Please design the right-hand side member of a small indoor robot's lower frame. We need only one.

Datum: middle of its length, outer face, underside; x runs forward. The frame is 400 mm long outside, and end members of the same height, mitred at 45°, meet this one at square corners.

- Corner plates lie inside the frame, undersides at height 3. Each has M3 threads 19 and 28 mm from the frame's outer end, 11.5 mm in. Nothing may stick out below at these screws.
- Two cross plates also rest at height 3, held by M4 bolts at x = -124, -78, 8 and 78, 11.5 mm in, with nuts below.
- Two posts, 14 mm square, stand at height 3 at x = ±140. Their outer faces are 3 mm in, and an M3 screw enters each from outside at height 10.

Someone may lift the 9.1 kg robot by its sides, which puts about 45 N on this member at mid-length.

Plates and posts need a flat seat 3 mm up and an upright face 3 mm in. Aluminium angle with 3 mm walls gives both without machining. The posts reach 17 mm in from the outer face, so a 20 mm leg carries them fully and leaves room for the M4 nuts.

Taking the lift as 45 N at the middle of a 400 mm span, the moment is 4.5 N m. Over the plain section's 280 mm³ or so, that is 16 MPa, far below what 6063-T6 bears even with the bolt holes.

The angle is sawn and its ends mitred at 45°. Each end is 0.3 mm short, so the rails never touch first and the corner plates set the frame's size. The outer corners are rounded to 3 mm.

The corner holes are countersunk from below to keep the heads flush. Cross-plate holes are 4.5 mm. Those for the post screws are 3.6 mm, which leaves some play for squaring the frame.

The model, in build123d:

```python
"""Lower right rail."""

from build123d import *

M3 = 3
M3_CLEAR = 3.4
M3_LOOSE = 3.6
M3_SINK = 6.8
M4_CLEAR = 4.5
SIDES = (-1, 1)  # rear, front along x; right, left along y
DECK_L, DECK_W, DECK_T, DECK_Z = 400, 320, 1.5, 230
RAIL_T, CORNER_R, LOWER_LEG, UPPER_LEG, LOWER_Z = 3, 3, 20, 25, 93
UPPER_Z = DECK_Z - DECK_T
GAUGE = 11.5  # from a rail's heel to its line of holes
MITRE_GAP = 0.3  # off each end, so that the corner plates set the frame's size
END_LINE = DECK_L / 2 - GAUGE
CORNER_HOLES = (19, 28)
POST_X = 140
POST_SCREW_Z = (103, 217.5)
DECK_SCREW_X, DECK_SCREW_Y = 120, 87
FRONT_BOLT_X = (8, 78)
REAR_BOLT_X = (-124, -78)
PANEL_SCREW_Y = 70
DRIVER_X = 132.5
DRIVER_Y = 93.5
DRIVER_HOLES = [(a * (END_LINE - DRIVER_X), b * 31) for a in SIDES for b in SIDES]
DRIVER_FEET = [(DRIVER_X + x, s * DRIVER_Y + y) for s in SIDES for x, y in DRIVER_HOLES]


def drilled(d, spots, plane=Plane.XY):
    """Circles for through holes."""
    with BuildSketch(plane) as circles:
        with Locations(*spots):
            Circle(d / 2)
    return circles.sketch


THROUGH = dict(amount=DECK_L, both=True, mode=Mode.SUBTRACT)
LOWER_WEB, UPPER_WEB = POST_SCREW_Z[0] - LOWER_Z, UPPER_Z - POST_SCREW_Z[1]
RAILS = {
    "lower right": (DECK_L, LOWER_LEG, [*REAR_BOLT_X, *FRONT_BOLT_X], [], [(s * POST_X, LOWER_WEB) for s in SIDES]),
    "lower left": (DECK_L, LOWER_LEG, [-x for x in REAR_BOLT_X + FRONT_BOLT_X], [], [(s * POST_X, LOWER_WEB) for s in SIDES]),
    "lower front": (DECK_W, LOWER_LEG, [], [y for x, y in DRIVER_FEET if x == END_LINE], []),
    "lower rear": (DECK_W, LOWER_LEG, [], [], [(s * PANEL_SCREW_Y, LOWER_WEB) for s in SIDES]),
    "upper side": (DECK_L, UPPER_LEG, [], [s * DECK_SCREW_X for s in SIDES], [(s * POST_X, UPPER_WEB) for s in SIDES]),
    "upper front": (DECK_W, UPPER_LEG, [], [], []),
    "upper rear": (DECK_W, UPPER_LEG, [], [s * DECK_SCREW_Y for s in SIDES], [(s * PANEL_SCREW_Y, UPPER_WEB) for s in SIDES]),
}


def rail(length, leg, plain, tapped, web):
    with BuildPart() as part:
        with BuildSketch(Plane.YZ):
            Polygon((0, 0), (leg, 0), (leg, RAIL_T), (RAIL_T, RAIL_T), (RAIL_T, leg), (0, leg), align=None)
        extrude(amount=length / 2, both=True)
        with BuildSketch():  # mitres
            Trapezoid(length - 2 * MITRE_GAP, leg, 45, align=(Align.CENTER, Align.MIN))
            with Locations((0, leg)):
                RectangleRounded(length, 2 * leg, CORNER_R, mode=Mode.INTERSECT)
        extrude(amount=leg, mode=Mode.INTERSECT)
        with Locations(*[Pos(s * (length / 2 - x), GAUGE) * Rot(180, 0, 0) for s in SIDES for x in CORNER_HOLES]):
            CounterSinkHole(M3_CLEAR / 2, M3_SINK / 2, RAIL_T, 90)
        for d, places in ((M4_CLEAR, plain), (M3, tapped)):
            if places:
                extrude(drilled(d, [(x, GAUGE) for x in places]), **THROUGH)
        if web:
            extrude(drilled(M3_LOOSE, web, Plane.XZ), **THROUGH)
    return part.part


result = rail(*RAILS['lower right'])
```
